A thin-walled vacuum chamber is held flat by hoops of stiffeners. This is a hoop's upright on a side wall. Sizes are in mm; the datum is mid-height on the wall's outer face.

- The atmosphere loads it with 0.1 MPa on a strip 190 wide: 19 N/mm over 520 of height.
- The chamber is 528 high outside, and its corners have a radius of 12.
- Channels 50 wide, 36 high and 3 thick lie on roof and floor, open toward the chamber, and end in the plane of the side wall's face. Bending has to pass from them into this part.
- A ceramic tube with heater leads, 14 in diameter and 60 long, crosses it 182 from mid-height, its axis 17 off the wall.
- Air under it must be able to escape.
- The lining leaves 41 outside the chamber's walls.
- The wall runs at 255 °C, and may pass 340 °C.
- Four per oven make 2,400 a year.

In a closed square hoop the corners bend most: 19 × 520² / 12 = 430 N·m, twice the moment at mid-height. So the ends matter more than the middle.

The part is a channel of 3 mm 304 sheet, 50 wide and 36 mm deep, open toward the wall. It is 600 mm long, so it reaches 36 mm past roof and floor. There its flanges meet the flanges of the cross channels, and a folded end meets their webs. The seams between end and flanges are welded. A 7 mm triangular horn at both ends of each flange reaches into the space at the chamber's rounded corner.

Two 16 mm holes in the web let air out. They lie 140 mm from the middle, close to the point without bending at 520 / √12 = 150 mm. The lead tube passes 14.2 mm holes in both flanges. Laser and brake suit 2,400 a year without tooling.

The part in CadQuery (millimetres):

```python
"""Side stiffener. x runs along it from mid-height toward the lead tube; the web's outer face is z = 0, and the wall's outer face, the brief's datum, is z = 36."""

import cadquery as cq

SEAM = 0.4
CHAMBER_H = 520
WALL = 4
OUTER_H = CHAMBER_H + 2 * WALL
RIB_W = 50
RIB_H = 36
RIB_T = 3
RIB_HORN = 7
LIFTING_HOLE, BREATHER_SPAN = 16, 280  # diameter and spacing of the web's two holes, near where it bends least; here they only let air out
BOX_U = 182
POLE_Z = 17
LEAD_TUBE_D = 14
CEMENT_PLAY = 0.2
PACK_H = OUTER_H + 2 * RIB_H


def channel(length, w, h, t):
    """A U along x whose web lies on the floor, bent to the inside radius t."""
    centered = (True, True, False)
    inside = cq.Workplane("XY").box(length, w - 2 * t, h, centered=centered).edges("|X and <Z").fillet(t)
    return (
        cq.Workplane("XY")
        .box(length, w, h, centered=centered)
        .edges("|X and <Z")
        .fillet(2 * t)
        .cut(inside.translate((0, 0, t)))
    )


def stiffener(length):
    lead_hole = (
        cq.Workplane("XZ")
        .center(BOX_U, RIB_H - POLE_Z)
        .circle((LEAD_TUBE_D + CEMENT_PLAY) / 2)
        .extrude(RIB_W, both=True)
    )
    return channel(length, RIB_W, RIB_H, RIB_T).cut(lead_hole)


relief, end, corner = 2.5 * RIB_T, PACK_H / 2, OUTER_H / 2
body = stiffener(PACK_H - 2 * relief)
end_flanges = channel(RIB_W - 2 * relief, PACK_H, RIB_H, RIB_T).rotate((0, 0, 0), (0, 0, 1), 90)

cheek = (
    cq.Workplane("XZ", origin=(0, RIB_W / 2, 0))
    .polyline([
        (corner - RIB_HORN, relief),
        (end - RIB_T, relief),
        (end - RIB_T, RIB_H),
        (corner, RIB_H),
        (corner, RIB_H + RIB_HORN),
        (corner - RIB_HORN, RIB_H),
    ])
    .close()
    .extrude(RIB_T)
)
end_plate = (
    cq.Workplane("XY", origin=(end - RIB_T / 2, 0, relief))
    .box(RIB_T, RIB_W - 2 * (RIB_T + SEAM), RIB_H - relief, centered=(True, True, False))
)
lifting_holes = (
    cq.Workplane("XY")
    .pushPoints([(-BREATHER_SPAN / 2, 0), (BREATHER_SPAN / 2, 0)])
    .circle(LIFTING_HOLE / 2)
    .extrude(RIB_T)
)

rib = body.union(end_flanges)
for part in (cheek, cheek.mirror("XZ"), end_plate):
    rib = rib.union(part).union(part.mirror("YZ"))

result = rib.cut(lifting_holes)
```
